On a truck that steers either by hand or by motor, a toothed sector idles on the kingpin until a solenoid bolt locks it to the wheel. This arm carries the solenoid and passes the steering torque to the kingpin. One per truck, 20 a year.

All distances are from the kingpin's axis, along one line.

- Kingpin: a 17 mm square, 13 high above a shoulder, its corners turned to 23 across and its flats square to that line. An M16 nut and washer sit above it.
- Solenoid: M16 x 1.5 thread, 15 long, at 100. It stands on top and its bolt comes out below.
- A 12 mm peg, pressed in at 60, hangs into a slot in the sector to limit its idle swing.
- The sector's top lies 0.5 below the shoulder, its bush 0.2 below.
- Torque: 300 N m at a blocked wheel.

300 N m at 100 mm is 3 kN on the bolt, and the arm has to bring that to the square. I cut it from 15 mm S355 plate by laser, then tap, ream and broach it. The thickness gives the solenoid's thread its full length. It is also 2 more than the square's height, so the nut clamps the arm and does not bottom on the kingpin.

The arm is 34 wide and runs into a 48 hub with 8 mm fillets. Where it leaves the hub, 3 kN x 76 mm on a section of 34 x 15 gives 79 MPa. At the peg hole it is about 43 MPa.

The square is the tighter place. With 15.5 of flat left on each side, 3 x 300,000 / (13 x 15.5²) = 288 MPa of edge pressure, still under yield. The hole is 17.05, so there is little play to hammer it. The underside is flat, since the sector's bush turns 0.2 below.

The part in CadQuery (millimetres):

```python
"""Clutch arm."""

import cadquery as cq

SQUARE = 17
ARM_T = 15
ARM_W = 34
CLUTCH_R = 100
PEG_R = 60
PEG_D = 12


def lever(hub, length, width, thickness):
    """A flat lever about z = 0: a round hub, and a round-ended arm to the end."""
    arm = (
        cq.Workplane("XY")
        .center(0, -length / 2)
        .slot2D(length + width, width, 90)
        .extrude(thickness / 2, both=True)
    )
    return (
        cq.Workplane("XY")
        .circle(hub / 2)
        .extrude(thickness / 2, both=True)
        .union(arm)
        .edges("|Z")
        .edges(cq.selectors.BoxSelector((-hub / 2, -hub / 2, -thickness), (hub / 2, -1, thickness)))
        .fillet(8)
    )


result = (
    lever(48, CLUTCH_R, ARM_W, ARM_T)
    .faces(">Z")
    .workplane(origin=(0, 0, 0))
    .rect(SQUARE + 0.05, SQUARE + 0.05)
    .cutThruAll()
    .pushPoints([(0, -CLUTCH_R)])
    .hole(16)
    .pushPoints([(0, -PEG_R)])
    .hole(PEG_D)
)
```
